- Holds a sheet-metal end skirt to a vehicle's frame.
- Datum: y = 0 at the skirt's inner face, positive into the vehicle; z = 0 at the underside of a cross tube; +x toward the vehicle's middle.
- The tube covers y = 53 to 93. Two M6 screws go up into it at x = 0, y = 64 and 82.
- The skirt hangs down to z = -226.
- A lamp on the skirt reaches 30 mm inward. It is a half disc of 70 mm radius about x = -70, z = -56, with its round side toward +x.
- A kick or a kerb pushes this bracket's share, 150 N, inward at the skirt's lower edge.
- Wheel spray. 600 a year.

The skirt needs support far below its screws, so the bracket is a gusset: a flange under the tube and an upright web whose front edge is welded to the sheet. Both come from one piece of 4 mm S235, laser cut and bent once.

The web reaches 170 mm down and tapers from 92 mm to 15 at its tip. There the push acts 56 mm lower, so it bends the web with 8.4 N m, or 56 MPa.

The lamp reaches x = 0. The web therefore stands at the far edge of the 32 mm flange, at x = 12 to 16, and clears it by 12 mm.

The two 6.6 mm screw holes are drilled after bending: their edges lie only 4.7 mm from the start of the bend, which would pull holes cut in the flat sheet out of round.

The part in CadQuery (millimetres):

```python
"""Skirt bracket left."""

import cadquery as cq

BRACKET_T = 4
BRACKET_W = 32
BRACKET_L = 92
BRACKET_TIP = 15
BRACKET_DEPTHS = (170, 105)
BRACKET_HOLES = (64, 82)
CLEAR = {3: 3.4, 4: 4.5, 5: 5.5, 6: 6.6, 8: 9, 10: 11, 12: 13.5}

depth = BRACKET_DEPTHS[0]
square_part = 2 * BRACKET_T + 2
side = BRACKET_W / 2
bend = 2 * BRACKET_T  # outer radius of the bend

angle = (
    cq.Workplane("XZ")
    .moveTo(side, -depth)
    .lineTo(side, -bend)
    .tangentArcPoint((side - bend, 0), relative=False)
    .lineTo(-side, 0)
    .lineTo(-side, -BRACKET_T)
    .lineTo(side - bend, -BRACKET_T)
    .tangentArcPoint((side - BRACKET_T, -bend), relative=False)
    .lineTo(side - BRACKET_T, -depth)
    .close()
    .extrude(-BRACKET_L)
)

outline = (
    cq.Workplane("YZ")
    .polyline([(0, 0), (0, -depth), (BRACKET_TIP, -depth), (BRACKET_L, -square_part), (BRACKET_L, 0)])
    .close()
    .extrude(BRACKET_W, both=True)
)

holes = (
    cq.Workplane("XY")
    .pushPoints([(0, y) for y in BRACKET_HOLES])
    .circle(CLEAR[6] / 2)
    .extrude(-BRACKET_T)
)

result = angle.intersect(outline).cut(holes)
```
